This fixed half of a drone arm's fold carries the swinging half and, with it, forms the spigot that a hand-turned sleeve locks. From the fold's centre, x outward and z up, in mm: a 35 × 40 tube with R13 corners ends at x = −4, with M3 nuts inside at x = −55 and −25 above and below and −51 and −21 at the sides; the swinging half has a 36 barrel and a 36 high knuckle between 1 mm washers, and turns 112° on a vertical M5 bolt at y = 27; the sleeve has a 44 × 6 thread, x = 9 to 30, and a 5° taper, 36 to 48; a clip with 24 between its tines pivots on M3 at (2, −33), with catches at 0° and −38°. The rotor lifts 118 N at x = 376, a 15.6 × 8.2 plug must pass, it works in mud and rain, and 18,000 are needed yearly.

Lift bends the fold with 118 × 0.376 = 44 N m. The sleeve and spigot should take that, not the M5 bolt, so this half grows a threaded, tapered shell round the barrel.

The shell is a U. At its root it reaches 6.5 mm past the barrel's middle, above and below, where bending is greatest; it runs out to the middle at its tip. Its flanks open by 2°, so the barrel can swing out.

Glass-filled nylon, injection moulded, gives socket, thread and lugs in one piece. The mould parts through the arm's plane, with slides for socket and trough, and cores from both sides for the side screws' holes. The eye is bored to size after moulding, and its outer flare, which would lock the trough's slide, is cut then too. The socket holds the tube over 60 mm, so its walls carry the bending and the short screws only retain.

Two 6 mm lugs, pocketed between fanned ribs and tied together behind the barrel, hold the bolt. The cable's eye is 18 mm, since the plug measures at most 17.6 across its corners, and is flared at both ends. The clip's boss has a notch for each catch.

CAD program (FreeCAD, mm):

```python
"""Inner hinge."""

import math
import FreeCAD as App
import Part
from FreeCAD import Vector

FOLD_Y = 27
FOLD = 112
DRAFT = 1
RIB_DRAFT = 0.6
M3_CLEAR = 3.4
RIB = 1.4
TUBE_W, TUBE_H, TUBE_R = 35, 40, 13
TUBE_PLAY = 0.1
SOCKET_X, SOCKET_WALL, FLOOR_T = -64, 2.8, 4
HINGE_BOLTS, SIDE_BOLTS, SEAT_BOSS_D, SEAT_BOSS_H = (-55, -25), (-51, -21), 7.2, 1.7
GUIDE_D, GUIDE_Y, GUIDE_FLARE = 18, 4.5, 1.5  # the loom's eye in each half, wide enough for its plug
CHEEK_RIBS = (-15.5, -11.7, -7.9)
LUG_IN = 19
LUG_OUT = 25
LUG_X = 8
KNUCKLE_R = 6
BARREL_R = 18
THREAD_R, THREAD_ROOT, LEAD, FLANK, GROOVE_W = 22, 20.4, 6, 15, 1.9  # trapezoidal thread 44 x 6
THREAD_FROM, THREAD_TO, CONE_FROM, CONE_TO, CONE = 9, 30, 36, 48, 5
SPLIT = 2
SHELL_WRAP, SHELL_WRAP_TO, SHELL_GAP = 6.5, 20, 3  # at its root the inner half's shell reaches over and under the barrel
SHELL_FLARE, RIDGE_OVERRUN = 2, 30  # degrees: of the shell's flanks, and of its thread past the half turn
CLIP_AT = (2, -33)
CLIP_T = 11
CLIP_FORK = 12
DETENT_D = 2.4
DETENT_DEPTH = 0.5


def sin(a):
    return math.sin(math.radians(a))


def cos(a):
    return math.cos(math.radians(a))


def tan(a):
    return math.tan(math.radians(a))


def turned(point, angle):
    return (point[0] * cos(angle) - point[1] * sin(angle), point[0] * sin(angle) + point[1] * cos(angle))


def box_of(x0, x1, y0, y1):
    return [(x0, y0), (x1, y0), (x1, y1), (x0, y1)]


def anticlockwise(points):
    area = sum(a[0] * b[1] - b[0] * a[1] for a, b in zip(points, points[1:] + points[:1]))
    return points if area > 0 else points[::-1]


def inset(points, by):
    """A polygon with every side moved inward."""
    points, moved = anticlockwise(points), []
    for a, b, c in zip(points[-1:] + points[:-1], points, points[1:] + points[:1]):
        n, m = (Vector(p[1] - q[1], q[0] - p[0], 0).normalize() for p, q in ((a, b), (b, c)))
        step = (n + m) * (by / (1 + n.dot(m)))
        moved.append((b[0] + step.x, b[1] + step.y))
    return moved


SOCKET_HALF_W, SOCKET_HALF_H = TUBE_W / 2 + SOCKET_WALL, TUBE_H / 2 + SOCKET_WALL
CLIP_OPEN = FOLD - 60 - 90
XY = App.Placement()
YZ = App.Placement(Vector(0, 0, 0), App.Rotation(Vector(0, 1, 0), Vector(0, 0, 1), Vector(1, 0, 0)))
ALONG_Y = App.Placement(Vector(0, 0, 0), App.Rotation(Vector(0, 0, 1), Vector(1, 0, 0), Vector(0, 1, 0)))


def tiers(*levels, on=XY):
    """A solid with flat faces through (outline, height) levels."""
    rings = [[on.multVec(Vector(p[0], p[1], z)) for p in anticlockwise(points)] for points, z in levels]
    sides = [[a[k - 1], a[k], b[k], b[k - 1]] for a, b in zip(rings, rings[1:]) for k in range(len(a))]
    faces = [Part.Face(Part.makePolygon(corners + corners[:1])) for corners in (rings[0], *sides, rings[-1])]
    solid = Part.Solid(Part.Shell(faces))
    if solid.Volume < 0:
        solid.reverse()
    return solid


def drafted(points, z0, z1, angle, on=XY):
    """The outline at z0, drawn to z1 and narrowing by the angle; a negative angle widens."""
    return tiers((points, z0), (inset(points, abs(z1 - z0) * tan(angle)), z1), on=on)


def lathe(profile, on=XY):
    """A solid of revolution from (radius, height) corners, about the plane's normal."""
    corners = [Vector(r, 0, z) for r, z in anticlockwise(profile)]
    face = Part.Face(Part.makePolygon(corners + corners[:1]))
    return face.revolve(Vector(0, 0, 0), Vector(0, 0, 1), 360).transformed(on.toMatrix())


def pin(d, z0, z1, angle=0, at=(0, 0), on=XY):
    """A boss or core pin of diameter d at z0, narrowing toward z1."""
    spot = on * App.Placement(Vector(at[0], at[1], 0), App.Rotation())
    return lathe([(0, z0), (d / 2, z0), (d / 2 - abs(z1 - z0) * tan(angle), z1), (0, z1)], spot)


def rib(a, b, z0, z1, thick=RIB, angle=RIB_DRAFT, on=XY):
    """A rib from a to b, with its tip at z0 and its root at z1."""
    n = Vector(a[1] - b[1], b[0] - a[0], 0).normalize() * (thick / 2)
    return drafted([(p[0] + s * n.x, p[1] + s * n.y) for p, s in ((a, -1), (b, -1), (b, 1), (a, 1))], z0, z1, -angle, on)


def tube_section(x, grow):
    r = TUBE_R + grow
    cx, cy = TUBE_W / 2 - TUBE_R, TUBE_H / 2 - TUBE_R
    corners = ((cx, cy, 0), (-cx, cy, 90), (-cx, -cy, 180), (cx, -cy, 270))
    arcs = [Part.makeCircle(r, Vector(u, v, 0), Vector(0, 0, 1), a, a + 90) for u, v, a in corners]
    edges = []
    for arc, following in zip(arcs, arcs[1:] + arcs[:1]):
        edges += [arc, Part.makeLine(arc.Vertexes[-1].Point, following.Vertexes[0].Point)]
    wire = Part.Wire(edges)
    wire.Placement = App.Placement(Vector(x, 0, 0), YZ.Rotation)
    return wire


def tube_shape(x0, grow0, x1, grow1):
    """The inner tube's section along x, grown on all sides."""
    return Part.makeLoft([tube_section(x0, grow0), tube_section(x1, grow1)], True, True)


def tube_core(mouth, floor):
    """A drafted socket for the inner tube, less the four parallel lands that carry it."""
    core = tube_shape(floor, TUBE_PLAY + 0.1, mouth, TUBE_PLAY + 0.1 + abs(mouth - floor) * tan(0.55))
    lands = []
    for turn, half in ((0, TUBE_H / 2), (90, TUBE_W / 2), (180, TUBE_H / 2), (270, TUBE_W / 2)):
        land = [turned(p, turn) for p in box_of(-3, 3, half + TUBE_PLAY, half + 2)]
        lands.append(drafted(land, floor, mouth, 0, YZ))
    return core.cut(lands)


def thread_turns(start, count, r0, w0, r1, w1, share=1):
    """Right-hand helix about x, w0 wide at radius r0 and w1 at r1: one solid, or a share of one, for each turn."""
    helix = Part.makeHelix(LEAD, LEAD * share, r0)
    corners = [Vector(r0, 0, -w0 / 2), Vector(r1, 0, -w1 / 2), Vector(r1, 0, w1 / 2), Vector(r0, 0, w0 / 2)]
    turn = helix.makePipeShell([Part.makePolygon(corners + corners[:1])], True, True)
    return [turn.transformed(App.Placement(Vector(start + k * LEAD, 0, 0), YZ.Rotation).toMatrix()) for k in range(count)]


def cone_r(x):
    return THREAD_ROOT - 0.1 - (x - CONE_FROM) * tan(CONE)


def spigot_share():
    """The room of one hinge half in the spigot. The shell's edge runs out to the barrel's middle at its tip."""
    root, tip = -FLOOR_T, CONE_TO + 1
    return drafted([(root, SHELL_WRAP), (SHELL_WRAP_TO, SHELL_WRAP), (tip, 0), (tip, -30), (root, -30)], -30, 30, 0)


def spigot_half():
    """Half of the threaded, tapered spigot that the two hinge halves form when the arm is straight."""
    spigot = lathe([(0, THREAD_FROM), (THREAD_ROOT, THREAD_FROM), (THREAD_ROOT, THREAD_TO), (cone_r(CONE_FROM), CONE_FROM), (cone_r(CONE_TO), CONE_TO), (0, CONE_TO)], YZ)
    ridges = thread_turns(THREAD_FROM - LEAD * RIDGE_OVERRUN / 360, 3, THREAD_ROOT - 0.5, LEAD - GROOVE_W + tan(FLANK),
                          THREAD_R, LEAD - GROOVE_W - 2 * (THREAD_R - THREAD_ROOT) * tan(FLANK), 0.5 + RIDGE_OVERRUN / 180)
    ridges = [ridge.rotated(Vector(0, 0, 0), Vector(1, 0, 0), 90 - RIDGE_OVERRUN) for ridge in ridges]
    return spigot.fuse(ridges).removeSplitter().common(spigot_share())


def fan_pockets(side):
    """Pockets between the ribs that fan out from the pivot, and one that cores the bar to the clip."""
    fan = [[(-2.5, 4), (-2.5, 19.5), (0, 19.5), (2, 4)], [(-4.2, 7), (-4.2, 20.5), (-10.5, 13)], [(-6.2, 22), (-12.5, 15), (-14.5, 19), (-14.5, 22.5), (-7.2, 24.5)],
           [(-7.4, 26.2), (-14.5, 24.4), (-14.5, 32), (-7.4, 30)], box_of(3.6, 6.2, 3, 20)]
    bar = drafted(box_of(-0.8, 5.2, -23.4, 0), side * LUG_OUT, side * 1.5, DRAFT).cut(pin(2 * THREAD_R - 1, -5, 10, on=YZ))
    return [*[drafted(p, side * LUG_OUT, side * (LUG_IN + 2.8), 2) for p in fan], bar]


LUG_OUTLINE = [(LUG_X, -SPLIT), (LUG_X, FOLD_Y + 5), (LUG_X - 3, FOLD_Y + 8), (-14, FOLD_Y + 8), (-17, FOLD_Y + 5), (-17, 16), (-FLOOR_T, 0), (-FLOOR_T, -SPLIT)]
FOLD_HOLE = 5.2
GUIDE = App.Placement(Vector(0, GUIDE_Y, 0), YZ.Rotation)


def hinge_socket():
    r = GUIDE_D / 2
    eye = lathe([(0, -FLOOR_T), (r + GUIDE_FLARE, -FLOOR_T), (r - 0.1, GUIDE_FLARE + 0.1 - FLOOR_T), (r - 0.2, 0), (0, 0)], GUIDE)
    return [tube_core(SOCKET_X - 1, -FLOOR_T), eye, tube_shape(SOCKET_X, 1.2, SOCKET_X + 1.2, 0)]


def hinge_trough():
    """The barrel's bed: half round, with flanks that open toward the pivot."""
    r = BARREL_R + 0.1
    foot, lip = turned((0, r), SHELL_FLARE), turned((SHELL_WRAP + SHELL_GAP, r), SHELL_FLARE)
    top, bottom = Vector(0, foot[0], foot[1]), Vector(0, foot[0], -foot[1])
    arc = Part.Arc(top, Vector(0, -r, 0), bottom).toShape()
    flanks = Part.makePolygon([bottom, Vector(0, lip[0], -lip[1]), Vector(0, lip[0], lip[1]), top])
    return Part.Face(Part.Wire([arc, *flanks.Edges])).extrude(Vector(60, 0, 0))


def socket_outside():
    lean = SOCKET_HALF_H * tan(DRAFT)
    section = [(SOCKET_HALF_W, 0), (SOCKET_HALF_W - lean, SOCKET_HALF_H), (lean - SOCKET_HALF_W, SOCKET_HALF_H), (-SOCKET_HALF_W, 0), (lean - SOCKET_HALF_W, -SOCKET_HALF_H), (SOCKET_HALF_W - lean, -SOCKET_HALF_H)]
    corners = [Vector(SOCKET_X, y, z) for y, z in section]
    outside = Part.Face(Part.makePolygon(corners + corners[:1])).extrude(Vector(-SOCKET_X - 1, 0, 0))
    edges = [e for e in outside.Edges if e.BoundBox.XLength > 1 and abs(e.CenterOfMass.z) > 1]
    return outside.makeFillet(TUBE_R + SOCKET_WALL - 0.5, edges)


def socket_bosses(side):
    """Seats of the two screws on top or underneath, and the round pad between them."""
    seats = [pin(SEAT_BOSS_D, side * (SOCKET_HALF_H + SEAT_BOSS_H), side * (SOCKET_HALF_H - 2), -3, (x, 0)) for x in HINGE_BOLTS]
    return [*seats, pin(12, side * (SOCKET_HALF_H + 1.2), side * (SOCKET_HALF_H - 2), -3, (sum(HINGE_BOLTS) / 2, 0))]


def cheek_ribs():
    """Ribs that tie the two lugs together, behind the folded barrel."""
    tip = FOLD_Y + 4.5
    return [*[rib((-LUG_IN - 1, x), (LUG_IN + 1, x), tip, 10, RIB, RIB_DRAFT, ALONG_Y) for x in CHEEK_RIBS], rib((0, CHEEK_RIBS[0]), (0, CHEEK_RIBS[-1]), tip, 10, RIB, RIB_DRAFT, ALONG_Y)]


DETENT_AT = (CLIP_T + DETENT_D) / 2 - DETENT_DEPTH


def make_inner_hinge():
    hinge = socket_outside()
    floor = tiers(*[(box_of(-LUG_IN - 1, LUG_IN + 1, -FLOOR_T + lean, -lean), y) for y, lean in ((-SPLIT - 1, 0), (FOLD_Y - KNUCKLE_R - 0.5, 0.3))], on=ALONG_Y)  # the socket's floor
    hinge = hinge.fuse(floor).removeSplitter()
    hinge = hinge.fuse(pin(2 * THREAD_R - 0.6, -1, THREAD_FROM, on=YZ).common(spigot_share())).removeSplitter()
    hinge = hinge.fuse(spigot_half()).removeSplitter()
    for side in (1, -1):
        for added in (
            [tiers((box_of(-FLOOR_T - 0.3, LUG_X + 0.3, -26.3, -SPLIT), 0), (box_of(-FLOOR_T, LUG_X, -26, -SPLIT), side * LUG_OUT))],
            [drafted(LUG_OUTLINE, side * LUG_IN, side * LUG_OUT, 0)],
            socket_bosses(side),
            [pin(SEAT_BOSS_D, side * (SOCKET_HALF_W + SEAT_BOSS_H), side * (SOCKET_HALF_W - 2), -3, (0, x), ALONG_Y) for x in SIDE_BOLTS],
            [pin(CLIP_T, 0, side * CLIP_FORK, DRAFT, CLIP_AT)],
            [drafted(box_of(CLIP_AT[0] - 2.3, CLIP_AT[0] + 2.3, CLIP_AT[1], -25), 0, side * CLIP_FORK, DRAFT)],
        ):
            hinge = hinge.fuse(added).removeSplitter()
        notches = []  # the clip's notches: parked and working
        for a in (0, CLIP_OPEN):
            x, y = turned((DETENT_AT, 0), a)
            notches.append(pin(DETENT_D + 0.1, 0, side * CLIP_FORK, -DRAFT, (CLIP_AT[0] + x, CLIP_AT[1] + y)))
        hinge = hinge.cut(notches).removeSplitter()
    hinge = hinge.fuse(cheek_ribs()).removeSplitter()
    hinge = hinge.cut([*fan_pockets(1), *fan_pockets(-1), hinge_trough()]).removeSplitter()
    hinge = hinge.cut(hinge_socket()).removeSplitter()
    hinge = hinge.cut([pin(M3_CLEAR, -30, 30, at=at) for at in (CLIP_AT, *[(x, 0) for x in HINGE_BOLTS])] + [pin(FOLD_HOLE, -30, 30, at=(0, FOLD_Y))])
    hinge = hinge.cut([pin(M3_CLEAR, -30, 30, at=(0, x), on=ALONG_Y) for x in SIDE_BOLTS])
    hinge = hinge.cut(lathe([(0, -FLOOR_T), (GUIDE_D / 2, -FLOOR_T), (GUIDE_D / 2, -GUIDE_FLARE), (GUIDE_D / 2 + GUIDE_FLARE, 0), (0, 0)], GUIDE))
    return hinge.removeSplitter()


result = make_inner_hinge()
Part.show(result)
```
